We need the fork that links a tilt servo to a gripper hand, on a classroom robot used indoors. Origin on the tilt axis, midway across; x along the arm, y along the axis; mm.

At y = −26 the servo's horn faces outward: 20 across, four M3 threads on a 14 circle, and a centre screw whose 5.7 head must stay reachable. On the other side a bearing's outer ring, 8 in diameter, runs from y = 25.5 to 28.5 and ends in a 9.5 flange. It goes in last, from outside, and must not be pushed sideways if the fork is slightly out of true.

Between them sits the servo in its holder, whose corners reach 42 from the axis. The hand's block meets the fork at x = 52 with a 7.7 pilot, 1.8 long, and M3 threads at y = ±17.5. A held arm loads the fork with 1.0 N m. Yearly need: 200.

The fork has to reach round a servo and stay stiff, so it is one strip of 2 mm aluminium 5052, laser-cut and bent twice. It is 56 mm wide outside, which puts one leg flat on the horn. The web's inner face is 50 mm from the axis, 8 mm clear of the holder's corners.

The legs are 25 mm broad with round ends. Held at 1.0 N m, the driven leg sees 1000 / (2 x 25² / 6) = 4.8 MPa beyond the horn; the breadth is there for stiffness.

Both pivot holes are 8.03 mm. In the far leg this lets the fork slide on the bearing ring, with about 0.5 mm either way, so bending errors don't load it. A 0.3 mm chamfer outside guides the bearing in. In the driven leg the same hole gives access to the horn's screw.

The web has an 8 mm hole for the pilot and two of 3.4 mm for screws. Both legs have the horn's four 3.2 mm holes and three more.

The part in CadQuery (millimetres):

```python
"""U-bracket."""

import cadquery as cq

M3_HOLE, M3_FREE = 3.2, 3.4
HORN_PCD = 14
ALU, BEND_R, PIVOT_HOLE = 2, 2, 8
FORK_W, FORK_L, FORK_B, FORK_HOLES = 56, 52, 25, (16, 22, 32)
IDLER_SEAT, IDLER_LEAD_IN = PIVOT_HOLE + 0.03, 0.3  # reamed; the leg slides on the outer ring, so the fork is never sprung
BLOCK_SCREW_Y = 17.5


def fork_blank():
    """The bent aluminium sheet with round leg ends; the tilt axis is the origin."""
    outside = (
        cq.Workplane("XZ")
        .moveTo(0, -FORK_B / 2)
        .lineTo(FORK_L, -FORK_B / 2)
        .lineTo(FORK_L, FORK_B / 2)
        .lineTo(0, FORK_B / 2)
        .threePointArc((-FORK_B / 2, 0), (0, -FORK_B / 2))
        .close()
        .extrude(FORK_W / 2, both=True)
        .edges("|Z and >X")
        .fillet(BEND_R + ALU)
    )
    inside = (
        cq.Workplane("XY")
        .box(FORK_L - ALU + FORK_B, FORK_W - 2 * ALU, 2 * FORK_B, centered=(False, True, True))
        .translate((-FORK_B, 0, 0))
        .edges("|Z and >X")
        .fillet(BEND_R)
    )
    return outside.cut(inside)


def leg_holes():
    """The pivot, horn and spare holes, through both legs."""
    pivot = cq.Workplane("XZ").circle(IDLER_SEAT / 2).extrude(FORK_W, both=True)
    horn = (
        cq.Workplane("XZ")
        .polarArray(HORN_PCD / 2, 0, 360, 4)
        .circle(M3_HOLE / 2)
        .extrude(FORK_W, both=True)
    )
    row = (
        cq.Workplane("XZ")
        .pushPoints([(x, 0) for x in FORK_HOLES])
        .circle(M3_HOLE / 2)
        .extrude(FORK_W, both=True)
    )
    return pivot, horn, row


def web_holes():
    """The block's pilot and screw holes in the web between the bends."""
    web = cq.Workplane("YZ").workplane(offset=FORK_L - 2 * ALU)
    pilot = web.circle(PIVOT_HOLE / 2).extrude(3 * ALU)
    screws = (
        web.pushPoints([(-BLOCK_SCREW_Y, 0), (BLOCK_SCREW_Y, 0)])
        .circle(M3_FREE / 2)
        .extrude(3 * ALU)
    )
    return pilot, screws


fork = fork_blank()
for holes in (*leg_holes(), *web_holes()):
    fork = fork.cut(holes)

# lead-in on the outside of the +Y leg's pivot hole
fork = fork.faces(">Y").edges(cq.selectors.RadiusNthSelector(1)).chamfer(IDLER_LEAD_IN)

result = fork
```
